A display hangs on steel brackets, with a plastic housing wall between the two. If screws squeezed that wall it would creep and the display would work loose. A sleeve at each of four screws must carry the clamping force and also hold the wall.
- Wall: ABS, 2.5 mm thick, hole 9 mm.
- Outside: a flat steel bracket against the wall.
- Inside: the end of a brass hex standoff, 7 mm across flats, 3 mm from the wall's inner face.
- Screw: M4, from outside, clamped with about 3 kN.
- The sleeve must stay in the wall while the housing is handled.
- Needed: 1,200 a year.

The screw should see only metal, so the sleeve spans the full 5.5 mm from bracket to standoff. It is turned from 6061-T6 bar and drilled 4.5 mm for the M4.

A spigot 2.65 mm long passes through the wall and stands 0.15 mm proud of its outer face. It is 9.04 mm in diameter, a light press in the 9 mm hole, so the sleeve does not drop out before the bracket is on. The tightest contact is at the other end, where the standoff's hexagon covers 42 mm² less 22 mm² for the chamfered bore. At 3 kN that is roughly 150 MPa, against a yield of about 275 MPa for this alloy.

A collar, 16 mm in diameter and 2.85 mm thick, stands between the wall and the standoff. It traps the wall behind the bracket over some 137 mm² of plastic. A spigot only as long as the wall is thick could still let it squeeze the wall, as a moulded wall may come out 0.1 mm thicker. The screw's 3 kN would put 22 MPa on that plastic and press it in by only about 0.02 mm, so the bracket would rest on ABS and not on the spigot. With the spigot at 2.65 mm, a wall of 2.4 to 2.6 mm has 0.05 to 0.25 mm of play. The spigot's length is turned to within 0.05 mm, so that even the shortest one keeps the screw's force off the thickest wall.

The part in build123d (millimetres):

```python
"""Mount sleeve. Reaches through the tray's wall, so that the screen's screws clamp metal on metal; its collar traps the tray."""

import math
from collections import namedtuple
from build123d import *

SCREEN_DEPTH = 52
SCREEN_WALL = 2.5
DISPLAY_BACK = -20.5
SCREEN_PLATE_T = 4
SCREEN_STANDOFF_H = 22
MOUNT_SLEEVE_D = 9
SCREEN_PLATE_BACK = DISPLAY_BACK - SCREEN_PLATE_T
CUT = Mode.SUBTRACT
Z = Vector(0, 0, 1)


def peg(at, way, d, length, draft=0):
    """A round pin from a point along a way, which widens by its draft."""
    plane = Plane(Vector(at), z_dir=way)
    if draft:
        return Solid.make_cone(d / 2, d / 2 + length * math.tan(math.radians(draft)), length, plane)
    return Solid.make_cylinder(d / 2, length, plane)


EDGE = 0.4
Turned = namedtuple("Turned", "outside inside tapped", defaults=((), ()))  # tapped: (end, thread, depth of the drilling)
MOUNT_SPIGOT = SCREEN_WALL + 0.15  # longer than the thickest moulded wall; turned to within 0.05
MOUNT_COLLAR = SCREEN_DEPTH - MOUNT_SPIGOT + SCREEN_PLATE_BACK - SCREEN_STANDOFF_H
MOUNT_SLEEVE = Turned(((MOUNT_SLEEVE_D + 0.04, MOUNT_SPIGOT), (16, MOUNT_COLLAR)), ((4.5, MOUNT_SPIGOT + MOUNT_COLLAR),))
PITCH = {3: 0.5, 4: 0.7, 5: 0.8, 6: 1, 8: 1.25}


def stepped(steps, way):
    """The corners (radius, height) of a stepped wall with a lead-in at both ends; way is 1 outside and -1 in a bore."""
    points, z = [], 0
    for d, length in steps:
        points += [(d / 2, z), (d / 2, z + length)]
        z += length
    first, last = points[0][0], points[-1][0]
    return [(first - way * EDGE, 0), (first, EDGE), *points[1:-1], (last, z - EDGE), (last - way * EDGE, z)]


def tapped_hole(at, way, d, depth):
    """A blind thread, with the rest of its drilling and the drill's point."""
    core, plane = d - PITCH[d], Plane(Vector(at) + way * depth, z_dir=way)
    return peg(at, way, d, depth - 3 * PITCH[d]) + peg(at, way, core, depth) + Solid.make_cone(core / 2, 0, 0.3 * core, plane)


piece = MOUNT_SLEEVE

length = sum(step[1] for step in piece.outside)
inside = stepped(piece.inside, -1) if piece.inside else [(0, 0), (0, length)]
with BuildPart() as part:
    with BuildSketch(Plane.XZ):
        Polygon(*stepped(piece.outside, 1), *inside[::-1], align=None)
    revolve()
    for end, d, depth in piece.tapped:
        add(tapped_hole((0, 0, end * length), -Z if end else Z, d, depth), mode=CUT)

result = part.part
```
